When a breaker trips, a latch plate swings away and lets its closing linkage collapse. The plate turns on this pivot, between the two steel plates of the mechanism. Positions run from the rear plate's front face toward the front, in mm.

- Rear plate: -5 to 0, hole 12.
- Latch plate: swings 46 degrees on a flanged bush, bore 16, from 22 to 34. It needs 0.25 of end play on either side.
- A loose spacer tube, 17 inside, fills the way from 34.25 to the front plate.
- Front plate: 80 to 85, hole 16; fitted last. Nothing may stand out in front of it.
- Load across the pivot, at 27: about 1.6 kN while the breaker stands closed, and 2.5 kN at the peak of the closing stroke.
- Greased, -40 to +40 °C, 10,000 operations.
- One per breaker, 3,000 a year.

The linkage stands on the latch plate, so this pivot carries up to 2.5 kN at 27 mm from the rear plate. Held there alone, its 12 mm seat would see 2,500 x 27/171 = 395 MPa, about where C45 yields. It therefore reaches into the front plate too. The rear end then takes 1,630 N, and the 16 mm journal bends with 1,630 x 29.5/398 = 120 MPa.

It is turned from 20 mm bright bar and zinc-plated. The rear seat, 12.03 mm, is pressed in. The full bar forms a shoulder up to 21.75 mm, which sets the latch plate's depth with 0.25 mm of play.

From there to the front end there is one diameter, 15.94 mm. Latch plate, spacer tube and front plate all slide on from the front, and no second shoulder or clip is needed. The end stays 0.25 mm below the front plate's face.

The model, in FreeCAD:

```python
"""Latch pivot."""

import FreeCAD as App
import Part
from FreeCAD import Vector

PLAY = 0.06  # off a running shaft
TIGHT = 0.03  # on a pressed one
STUB_D = 16  # bore of the latch plate's bush, and the front plate's hole
PLATE_T = 5
PLATE_GAP = 80
FRONT_W = PLATE_GAP + PLATE_T
CAM_T = 10
END_PLAY = 0.25
CAM_W = 22
TOGGLE_W = CAM_W + CAM_T / 2  # the middle plane of cam, roller, main lever and latch plate
LATCH_T = 8
LATCH_W = TOGGLE_W - LATCH_T / 2
LATCH_SPACER = (20, 17)  # outside and bore
IDLER_PIN = 12
PIVOT_BUSH = (12, 1)  # length and flange thickness of the latch plate's bush


def turned(*corners):
    """A solid of revolution about z, from corners (radius, z)."""
    points = [Vector(r, 0, z) for r, z in corners]
    profile = Part.Face(Part.makePolygon(points + points[:1]))
    return profile.revolve(Vector(0, 0, 0), Vector(0, 0, 1), 360)


def stepped(start, *steps, edge=0.5):
    """A chamfered shaft along z from start, through steps (diameter, end)."""
    corners, z = [], start
    for d, end in steps:
        corners += [(d / 2, z), (d / 2, end)]
        z = end
    first, last = corners[0][0], corners[-1][0]
    return turned((0, start), (first - edge, start), (first, start + edge), *corners[1:-1], (last, z - edge), (last - edge, z), (0, z))


result = stepped(-PLATE_T, (IDLER_PIN + TIGHT, 0), (LATCH_SPACER[0], LATCH_W - PIVOT_BUSH[1] - END_PLAY), (STUB_D - PLAY, FRONT_W - END_PLAY))
Part.show(result)
```
